- Keeps a 3.9 kg battery from sliding fore and aft on the chassis of an indoor robot.
- The battery is 200 mm long, 132 wide and 90 high. Datum: its centre, on the flat chassis top.
- A hold-down strap crosses it 5 mm ahead of the datum. The strap's feet are 30 mm wide, with M4 clearance holes 80 mm to either side, over M4 threads in the chassis.
- Frame posts, 20 × 20 mm, stand 35 mm ahead and 80 mm to either side.
- Two sensors stand on the chassis 103 to 113 mm behind, 48 to 72 mm to either side.
- Load: a 3 g knock along the robot, 115 N.
- 150 a year.

The strap already holds the battery down and sideways, so this piece only needs two end stops and a way to anchor them. One cross-shaped blank of 1.5 mm steel does both. It is laser cut, has its two ends bent up, and is zinc plated.

The ends rise to 15 mm and stand 203.5 mm apart inside, which leaves 1.75 mm at each end of the battery. They are 70 mm wide, so they pass between the two sensors. If the whole 115 N presses on an end's top edge, the fold sees 115 × 13.5 / 26.3 = 59 MPa, within the steel's yield of at least 140.

Two ears, 30 mm wide, reach out under the strap's feet, so the same two screws hold strap and tray. They pass 5 mm behind the frame posts.

CAD program (build123d, mm):

```python
"""Battery tray. The origin is on the chassis top, 100 mm ahead of the battery's centre; x points to the robot's rear, z up."""

from build123d import *

SIDES = (-1, 1)  # left, right
CLEAR = {2: 2.4, 3: 3.4, 4: 4.5, 5: 5.5, 6: 6.6}  # ISO 273 medium holes
BATTERY = (200, 132, 90)
BATTERY_X = 100
STRAP_X = 95
STRAP_W = 30
STRAP_T = 1.5
STRAP_Y = 80


def circles(points, d):
    with Locations(*points):
        Circle(d / 2, mode=Mode.SUBTRACT)


def bent(points, t, r, width):
    """Sheet bent about y: the points are the corners of its middle line in x and z."""
    with BuildPart() as sheet:
        with BuildSketch(Plane.XZ):
            with BuildLine() as middle:
                FilletPolyline(*points, radius=r + t / 2)
            trace(middle.line, line_width=t)
        extrude(amount=width / 2, both=True)
    return sheet.part


STRAP_HOLES = [(STRAP_X, s * STRAP_Y) for s in SIDES]

end, t = BATTERY[0] / 2 + 2.5, STRAP_T
with BuildPart() as tray:
    add(bent([(BATTERY_X - end, 15), (BATTERY_X - end, t / 2), (BATTERY_X + end, t / 2), (BATTERY_X + end, 15)], t, t, 70))
    with BuildSketch():
        with Locations((STRAP_X, 0)):
            RectangleRounded(STRAP_W, 2 * STRAP_Y + 16, 4)
        circles(STRAP_HOLES, CLEAR[4])
    extrude(amount=t)

result = tray.part
```
